- Throws a drive tray's handle open when its lock is released. Sits round the handle's 3 mm hinge pin.
- The handle turns 42° from shut to fully open; the spring still has to push at the open end, with at least 8 N mm.
- Shut, it may take no more than 45 N mm, so the hand hardly feels it.
- Room in the handle: 10 mm high, 6 mm across round the pin.
- One end bears on the handle, about 10 mm from the pin; the other on the frame's flat wall, 11 mm behind the pin's axis.
- 500 cycles, indoor air.
- 200,000 a year.

A torsion coil uses the room round the pin and needs no seat of its own. I take 0.8 mm stainless 301 wire wound to 4.8 mm mean diameter. That is 5.6 mm outside, and 4.0 mm inside leaves clearance on the pin even as the coil tightens.

About 8.2 turns at 1.05 mm pitch stand 9.4 mm high over the wire. They give 185,000 x 0.8⁴ / (10.8 x 4.8 x 8.2) = 178 N mm a turn, or 0.50 N mm a degree. Wound up 30 degrees with the handle open, the spring gives about 15 N mm, less a little for play. Shut, at 72 degrees, it gives 36 N mm. The wire then sees about 700 MPa, which suits spring temper.

Both legs are straight, so the coiler makes the spring in one pass. One leg is 10 mm long and lies along the handle; the other is 12 mm long and reaches the frame's wall at a slant. Neither needs a hook, since the preload holds them in place.

The program draws the spring free, as the coiler makes it. Fitted, with the handle 17 degrees open, the coil is wound up 55 degrees and has 67 degrees between its legs. Coiled to that shape, it would hang slack with the handle fully open, where 8 N mm is needed, and give only about 8 N mm shut. So the free spring has 67 + 55 = 122 degrees between the legs, and about 8.2 turns.

CAD program (CadQuery, mm):

```python
"""Lever spring, drawn free, as it is coiled. The pin's axis is z."""

import cadquery as cq
from math import cos, radians, sin

PIVOT = (-41.5, 6.5)
BACK_Y = 17.5
WIRE_D = 0.8
WIND_R = 2.4
WIND_PITCH = 1.05
WIND_TURNS = 8
WIND_PRELOAD = 55  # degrees that the fitted spring is wound up with the handle at POP_OUT
LEVER_LEG = 10
BEZEL_LEG_ANGLE = 50
BEZEL_LEG = (BACK_Y - PIVOT[1] - (WIND_R + WIRE_D / 2) * cos(radians(BEZEL_LEG_ANGLE))) / sin(radians(BEZEL_LEG_ANGLE))
POP_OUT = 17
WIND_ANGLE = 360 * WIND_TURNS + 180 - POP_OUT - BEZEL_LEG_ANGLE - WIND_PRELOAD
WIND_H = WIND_PITCH * WIND_ANGLE / 360

coil = cq.Wire.makeHelix(WIND_PITCH, WIND_H, WIND_R, lefthand=True).Edges()[0]
lever_leg = cq.Edge.makeLine(cq.Vector(WIND_R, LEVER_LEG, 0), coil.startPoint())
bezel_dir = cq.Vector(cos(radians(-90 - WIND_ANGLE)), sin(radians(-90 - WIND_ANGLE)), 0)
bezel_leg = cq.Edge.makeLine(coil.endPoint(), coil.endPoint() + bezel_dir * BEZEL_LEG)
wire = cq.Wire.assembleEdges([lever_leg, coil, bezel_leg])

spring = (
    cq.Workplane("XZ", origin=(WIND_R, LEVER_LEG, 0))
    .circle(WIRE_D / 2)
    .sweep(cq.Workplane(obj=wire), isFrenet=True, transition="transformed")
)

result = spring
```
